This part carries torque from a reducer inside the hull of a tracked robot to the sprocket outside: 143 N m steadily and 360 at peak, at 94 rpm, with up to 2.6 kN of track pull across it. Along the axis, from the middle of the track and positive outward, the sprocket's hub (bore 35, two opposite 10 mm keyways) lies from -27 to 44 mm; a seal for a 40 mm shaft from -41 to -34; two 40 × 80 × 18 ball bearings from -62 to -44 and from -100 to -82; and the reducer's hollow output (bore 35, two like keyways) from -112 inward to -210. Mud and water reach it as far as the seal, the hub has to be held on endwise, and 200 are made a year.

Torque enters and leaves through 35 mm bores, so the ends are 35 mm and the bearing seats step up to 40. A 48 mm collar fills the 20 mm between the bearings and locates both.

Each end has two opposite keyseats for 10 × 8 × 63 keys, 5 mm deep. At 360 N m the force at the shaft's surface is 20.6 kN. Two keys never share a load quite evenly, so I count them as one and a half: they press the hub with 86 MPa, where one alone would give 129. Even the 25 mm core between the keyseats sees only 117 MPa of shear at peak, which tempered 42CrMo4 bears easily.

The shaft is turned from tempered bar, and the lands are ground: a sliding fit in the reducer, light interference in the bearings, and a firmer one in the hub. Nickel plating protects the exposed end. The shaft stops 1 mm short of the hub's face, so that a washer on an M10 screw in its end clamps the hub and not the shaft.

CAD program (build123d, mm):

```python
"""Drive shaft."""

from build123d import *

PITCH = {3: 0.5, 4: 0.7, 5: 0.8, 6: 1, 8: 1.25, 10: 1.5, 12: 1.75}  # ISO metric coarse threads
SIDES = (-1, 1)  # left, right
CUT = Mode.SUBTRACT
HUB_END = 44
DRIVE_BEARING = (40, 80, 18)
DRIVE_BEARINGS_AT = (-100, -62)
SHAFT_IN = -182
SHAFT_SHOULDER = -27
SHAFT_D = 35
SHAFT_TAP = 18
DRIVE_KEY = (10, 8, 63)
DRIVE_KEY_DEPTH = 5
DRIVE_KEYS_AT = (-146, 8)


def turned(*points, plane=Plane.XY, mode=Mode.ADD):
    """Revolves a half section of (diameter, height) or (diameter, height, chamfer) about the plane's normal."""
    plain, outline = [Vector(p[0] / 2, p[1]) for p in points], []
    for k, (p, here) in enumerate(zip(points, plain)):
        beside = (plain[k - 1], plain[(k + 1) % len(plain)])
        outline += [here + (other - here).normalized() * p[2] for other in beside] if len(p) > 2 else [here]
    with BuildSketch(Plane(plane.origin, plane.x_dir, -plane.y_dir)) as section:
        Polygon(*outline, align=None)
    revolve(section.sketch.faces(), Axis(plane.origin, plane.z_dir), mode=mode)


def slab(w, h, start, end, at=((0, 0),), r=0, turn=0, plane=Plane.XY, mode=Mode.ADD):
    with BuildSketch(plane.offset(start)) as section:
        with Locations(*at):
            if 2 * r == h:
                SlotOverall(w, h, rotation=turn)
            elif r:
                RectangleRounded(w, h, r, rotation=turn)
            else:
                Rectangle(w, h, rotation=turn)
    extrude(section.sketch, end - start, dir=plane.z_dir, mode=mode)


def tapped(d, depth, at=((0, 0),), plane=Plane.XY, spare=2):
    """Blind threads down from the plane; the core hole goes spare pitches further and ends in the drill's point."""
    core, deep = d - PITCH[d], depth + spare * PITCH[d]
    for p in at:
        mouth = Plane(plane.from_local_coords(p), plane.x_dir, plane.z_dir)
        turned((0, 0), (d, 0), (d, -depth), (core, -depth), (core, -deep), (0, -deep - 0.3 * core), plane=mouth, mode=CUT)


def keyseat(key, depth, shaft_d, middle, side=1):
    slab(key[2], key[0], side * (shaft_d / 2 - depth), side * shaft_d, [(0, middle)], key[0] / 2, 90, Plane.YZ, CUT)


SHAFT_LANDS = (SHAFT_D - 0.02, DRIVE_BEARING[0] + 0.01, SHAFT_D + 0.02)  # g6 in the reducer, k6 in the bearings, m6 in the sprocket's hub

(end, seat, hub), (inner, outer) = SHAFT_LANDS, DRIVE_BEARINGS_AT
with BuildPart() as shaft:
    turned((0, SHAFT_IN), (end, SHAFT_IN, 1), (end, inner - 4), (seat, inner - 4, 1), (seat, inner + DRIVE_BEARING[2]), (48, inner + DRIVE_BEARING[2]), (48, outer),
           (seat, outer), (seat, SHAFT_SHOULDER, 0.8), (hub, SHAFT_SHOULDER), (hub, HUB_END - 1, 1), (0, HUB_END - 1))
    for middle in DRIVE_KEYS_AT:
        for side in SIDES:
            keyseat(DRIVE_KEY, DRIVE_KEY_DEPTH, SHAFT_D, middle, side)
    tapped(10, SHAFT_TAP, plane=Plane.XY.offset(HUB_END - 1))

result = shaft.part
```
